- Job: the last reduction, 5:1, in the wheel drive of a child's powered stander.
- Mating pinion: 17 teeth, module 1, pressure angle 20 degrees, 51 mm from this gear's axis. Its teeth run from 0.5 mm before the shaft's shoulder to 12.5 mm past it.
- Shaft: seat 20.04 mm in diameter, with a key 6 mm wide and 10 mm long whose top is 12.5 mm from the axis.
- A bearing starts 14 mm past the shoulder. The housing leaves a round room of 91 mm.
- Output torque: 20 N m rated, 39 N m peak, in both directions, at about 106 rpm in grease.
- Yearly need: 120.

The ratio and the 51 mm centre distance settle the teeth: 85 in module 1, with a tip diameter of 87 mm. That leaves 2 mm all round in the housing. The gaps are cut 0.06 mm wide of nominal for backlash.

At peak the tooth force is 39 / 0.0425 = 920 N. I make the gear 12 mm wide, so the pinion overlaps it by 0.5 mm at each side and 2 mm stay free before the bearing. Root stress is then about 920 / (12 × 0.43) = 178 MPa, which 42CrMo4 takes even when soft. The flanks ask for more: steel on steel, their pressure at rated torque is about 190 × 2.5 × 0.88 × √(470 × 1.2 / (12 × 17)) = 695 MPa, and 970 MPa in short peaks. Soft 42CrMo4 bears only some 650 MPa lastingly; quenched and tempered to 270 HB or more, it bears some 740 MPa. So the steel is bought in that state and cut as it comes, with no hardening afterwards.

The bore is 20 mm, a 0.04 mm press on the shaft. With a friction of 0.12 the press alone should hold over 100 N m; the keyway, 0.2 mm clear over the key, is the second safeguard. The gear is a plain disc, turned from a sawn slug, broached and hobbed. At this number, lightening holes would only add a set-up.

CAD program (build123d, mm):

```python
"""Output gear. The shaft's shoulder lies at z = 24, and z runs toward the bearing."""

import math
from build123d import *

SLOW_M = 1
SLOW_TEETH = (17, 85)
BACKLASH = 0.06
SLOW_Z = 24
SLOW_W = 12
KEY_DEPTH = {2: 1.2, 3: 1.8, 4: 2.5, 5: 3, 6: 3.5}
Z = Vector(0, 0, 1)
CUT = Mode.SUBTRACT


def polar(r, angle, about=(0, 0)):
    return about[0] + r * math.cos(math.radians(angle)), about[1] + r * math.sin(math.radians(angle))


def polygon(points, mode=Mode.ADD):
    """Adds a polygon to the sketch; a corner (x, y, r) is rounded."""
    corners = [Vector(p[0], p[1]) for p in points]
    if sum(a.cross(b).Z for a, b in zip(corners, corners[1:] + corners[:1])) < 0:
        return polygon(points[::-1], mode)
    face = Face(Wire.make_polygon(corners))
    for p in points:
        if len(p) > 2 and p[2]:
            face = face.fillet_2d(p[2], [face.vertices().sort_by_distance((p[0], p[1], 0))[0]])
    add(face, mode=mode)


def lathe(points, mode=Mode.ADD):
    """Revolves a half section (r, z) about Z."""
    with BuildSketch(Plane.XZ) as half:
        polygon(points)
    revolve(half.sketch, Axis.Z, mode=mode)


def stepped(start, steps, hole=0, edge=0.3):
    """Revolves steps (diameter, end) from z = start, with a lead-in at both ends."""
    points, z = [], start
    for d, end in steps:
        points += [(d / 2, z), (d / 2, end)]
        z = end
    first, last, r = points[0][0], points[-1][0], hole / 2
    inside = [(r + edge, z), (r, z - edge), (r, start + edge), (r + edge, start)] if hole else [(0, z), (0, start)]
    lathe([(first - edge, start), (first, start + edge), *points[1:-1], (last, z - edge), (last - edge, z), *inside])


def keyway_top(width, shaft):
    return shaft / 2 - KEY_DEPTH[width] + width + 0.2


def keyway(width, shaft):
    Box(keyway_top(width, shaft), width, 200, align=(Align.MIN, Align.CENTER, Align.CENTER), mode=CUT)


def cut_teeth(module, teeth, start, end):
    """Cuts involute tooth gaps of 20 degrees into a blank; a tooth stands on +x."""
    pitch, angle = module * teeth / 2, math.radians(20)
    base, root, tip = pitch * math.cos(angle), pitch - 1.25 * module, pitch + 1.25 * module

    def flank(r, side):
        roll = math.acos(min(base / r, 1))
        half = (math.pi * module / 2 + BACKLASH) / (2 * pitch) + math.tan(roll) - roll - (math.tan(angle) - angle)
        return Vector(*polar(r, side * math.degrees(half)), start)

    low = max(base, root)
    edges = [Edge.make_three_point_arc(flank(low, s), flank(pitch, s), flank(tip, s)) for s in (1, -1)]
    edges += [Edge.make_line(flank(r, 1), flank(r, -1)) for r in (root, tip)]
    edges += [Edge.make_line(flank(root, s), flank(low, s)) for s in (1, -1) if low > root]
    gap = Solid.extrude(Face(Wire(edges)), Z * (end - start))
    add([gap.rotate(Axis.Z, (k + 0.5) * 360 / teeth) for k in range(teeth)], mode=CUT)


def tip_d(module, teeth):
    return module * (teeth + 2)


with BuildPart() as gear:
    stepped(SLOW_Z, [(tip_d(SLOW_M, SLOW_TEETH[1]), SLOW_Z + SLOW_W)], 20)
    cut_teeth(SLOW_M, SLOW_TEETH[1], SLOW_Z, SLOW_Z + SLOW_W)
    keyway(6, 20)

result = gear.part
```
